The sheet metal rim under a delivery robot's deck is pulled tight at the front by one M4 screw on each side of the mast, and each screw needs a solid anchor on the frame. The screw comes in level, square to the rim's inner face, 12 mm above the frame's flat steel top; the rim is 2 mm thick, the screw 10 mm long, and the deck's cover starts 13 mm above the screw's axis. Knocks on the rim pull at the screw with about 100 N; the frame's top is free for 80 mm behind the rim, and 600 anchors are needed a year.

Strength hardly matters here: 100 N at 12 mm makes 1.2 Nm, about 5 MPa in the foot. The thread decides the size. An M4 hole tapped into the edge of 8 mm S235 plate keeps 2 mm of steel on each side, so the lug is laser cut from that plate and only its nose is drilled and tapped.

The nose is 14 mm high and centred on the screw, so its top stays 6 mm below the deck's cover. The thread is 10 mm deep and the screw uses 8 of them.

The foot starts 21 mm behind the rim and is 13 mm long, for welding to the frame's top. The drilled hole ends at 13 mm, so it stays 8 mm ahead of the weld. The inner corner is rounded at 3 mm.

The part in OpenSCAD (millimetres):

```openscad
// Rim lug. x runs backward from the rim's inner face, y upward from the screw's axis.

$fn = 96;
eps = 0.01;

TOP_Z = 249;
TOP_T = 4;
FRAME_TOP = TOP_Z + TOP_T;
RIM_SCREW_Z = 265;

// takes a rim screw
LUG_T = 8;
LUG_H = 14;
LUG_FOOT = [21, 34];
LUG_THREAD = 10;

foot = FRAME_TOP - RIM_SCREW_Z;
heel = LUG_FOOT[0];
toe = LUG_FOOT[1];
fillet_r = 3;

// Points of a quarter-circle, or any other arc, from angle a to angle b
function arc(centre, r, a, b, steps = $fn / 4) =
    [for (i = [0:steps]) let (t = a + (b - a) * i / steps) centre + r * [cos(t), sin(t)]];

module outline() {
    polygon(concat(
        [[0, -LUG_H / 2]],
        arc([heel - fillet_r, -LUG_H / 2 - fillet_r], fillet_r, 90, 0),
        [[heel, foot], [toe, foot]],
        arc([toe - fillet_r, LUG_H / 2 - fillet_r], fillet_r, 0, 90),
        [[0, LUG_H / 2]]
    ));
}

// A hole from the lug's nose, along x
module nose_hole(d, depth) {
    translate([-eps, 0, 0])
        rotate([0, 90, 0])
            cylinder(d = d, h = depth + eps);
}

module lug() {
    difference() {
        linear_extrude(height = LUG_T, center = true)
            outline();
        nose_hole(4, LUG_THREAD);
        nose_hole(3.3, LUG_THREAD + 3);
    }
}

lug();
```
